A roller brush must click onto this part, be driven by it and come off without tools. 150,000 a year.

z runs from the brush's inner face toward its free end.
- Steel spindle, to be enclosed: 14.4 mm flange from z −2.5 to −1.3, then a 9 mm knurled shank to z 28.5.
- Brush bore: 14 mm to z 4.5, then 13.2 mm narrowing 0.6° a side to z 47, a 9 mm neck ending at z 55, and a 13.4 mm pocket beyond.
- Two drive slots across the brush's face, 3.6 mm wide and 3.4 mm deep, flared to 6.2 mm at the mouth.
- Release button: a ring of 8.2 mm bore in the pocket, which the user pushes from z 58.4 to 55.
- Bearing housing: a 24.9 mm nose that ends at z −2.5, to be shielded from grease.

Torque reaches 0.22 N m; a wall strike puts 50 N sideways at z 69. The grate is at 120 °C.

Steel takes the bending, so the rest can be shaped freely: PA6-GF30, moulded over the spindle.

Two lugs drive the brush. At a mean radius of 9.5 mm a jam puts 0.22 / 0.019 = 12 N on each. Their tips are pointed, so they find the flared slots from about 13° off.

The body fits the brush's bore with 0.2 mm of play and tapers with it, up to z 32. From there two prongs reach through the neck. Their barbs spread to 10.6 mm and catch behind its 9 mm. The button's ring slides over their sloping ends and squeezes each in by 1.4 mm. Over 23.4 mm of length and 1.85 mm of thickness that strains them by 0.7%, which glass-filled nylon stands many times.

A 28 mm collar backs the brush. Its rim laps 1.1 mm over the housing's nose, with 0.5 mm of gap, and flings grease away from the bearing.

The part in CadQuery (millimetres):

```python
"""Brush shaft. The collar's rim laps over the housing's nose, and flings grease clear of the sealed bearing behind it."""

import math
import cadquery as cq

HUB_D = 28
HUB_L = 69
GUIDE_DRAFT = 0.6
CORE_BORE = 14
CORE_STEP = 4.5
SLOT_W = 3.6
CORE_GUIDE_D = 13.2
CORE_CATCH = 55
SHAFT_TO, SHAFT_PLAY = 32, 0.2
COLLAR_T, COLLAR_RIM, COLLAR_GAP = 1.9, 1.7, 0.5
LUG_R, LUG_H, LUG_POINT, LUG_LAND = 12, 3.2, 1.1, 0.6
PRONG_IN = 2.5
PRONG_OUT = 4.35
PRONG_W = 4.5
BARB_R = 5.3
BARB_L = 5
LATCH_PLAY = 0.35
SPINDLE_D = 12
SPINDLE_FLANGE_D = 14.4
SPINDLE_FLANGE_T = 1.2
SHANK_D = 9
SHANK_TO = 28.5
CLIP_T = 1
CLIP_MARGIN = 1.2
BEARING_W = 5
BEARING_SPAN = 23.5
BEARING_FRONT = -2.5
BEARING_BACK = BEARING_FRONT - BEARING_SPAN - BEARING_W
SPINDLE_TAIL = BEARING_BACK - CLIP_T - 0.1 - CLIP_MARGIN
HOUSING_HOLES = (25, 24.5)


def tan(angle):
    return math.tan(math.radians(angle))


def guide_r(z):
    return CORE_GUIDE_D / 2 - (z - CORE_STEP) * tan(GUIDE_DRAFT)


def turned(profile):
    """A profile of (radius, z) corners turned about z."""
    return cq.Workplane("XZ").polyline(profile).close().revolve(360, (0, 0, 0), (0, 1, 0))


def spindle_profile(stock=0):
    """The spindle as it is headed, with that much stock on its journal."""
    journal, flange = SPINDLE_D / 2 + stock, BEARING_FRONT + SPINDLE_FLANGE_T
    return [(0, SPINDLE_TAIL), (journal - 0.4, SPINDLE_TAIL), (journal, SPINDLE_TAIL + 0.5), (journal, BEARING_FRONT), (SPINDLE_FLANGE_D / 2, BEARING_FRONT), (SPINDLE_FLANGE_D / 2, flange),
            (SHANK_D / 2 + 0.9, flange), (SHANK_D / 2, flange + 2), (SHANK_D / 2, SHANK_TO - 0.5), (SHANK_D / 2 - 0.5, SHANK_TO), (0, SHANK_TO)]


pilot, catch, rim, play = (CORE_BORE - SHAFT_PLAY) / 2, CORE_CATCH + LATCH_PLAY, HOUSING_HOLES[0] / 2 + COLLAR_GAP, SHAFT_PLAY / 2
shaft = turned([(0, -COLLAR_T), (rim - 0.1, -COLLAR_T), (rim, -COLLAR_T - COLLAR_RIM), (HUB_D / 2, -COLLAR_T - COLLAR_RIM), (HUB_D / 2, -0.25), (pilot, -0.1), (pilot, CORE_STEP - 1),
                (guide_r(CORE_STEP) - play, CORE_STEP - 0.4), (guide_r(SHAFT_TO) - play, SHAFT_TO - 0.8), (guide_r(SHAFT_TO) - 0.9, SHAFT_TO), (0, SHAFT_TO)])

# Drive lugs, pointed so that they find the hub's flared slots
flank = (SLOT_W - 0.3) / 2
lugs = (
    cq.Workplane("YZ")
    .polyline([(-flank, -0.4), (flank, -0.4), (flank, LUG_H - LUG_POINT), (LUG_LAND / 2, LUG_H), (-LUG_LAND / 2, LUG_H), (-flank, LUG_H - LUG_POINT)])
    .close()
    .extrude(LUG_R, both=True)
)

# Two barbed prongs, which click behind the hub core's neck
gap = cq.Workplane("XY").box(2 * PRONG_IN, 2 * PRONG_W, 30).edges("|Y").fillet(1).translate((0, 0, SHAFT_TO + 15))
prongs = (
    turned([(0, SHAFT_TO), (PRONG_OUT, SHAFT_TO), (PRONG_OUT, catch), (BARB_R, catch), (BARB_R, catch + 0.7), (PRONG_IN + 0.6, catch + BARB_L), (0, catch + BARB_L)])
    .intersect(cq.Workplane("XY").box(2 * BARB_R + 1, PRONG_W, 2 * HUB_L))
    .cut(gap)
)

result = shaft.union(lugs).union(prongs).cut(turned(spindle_profile()))
```
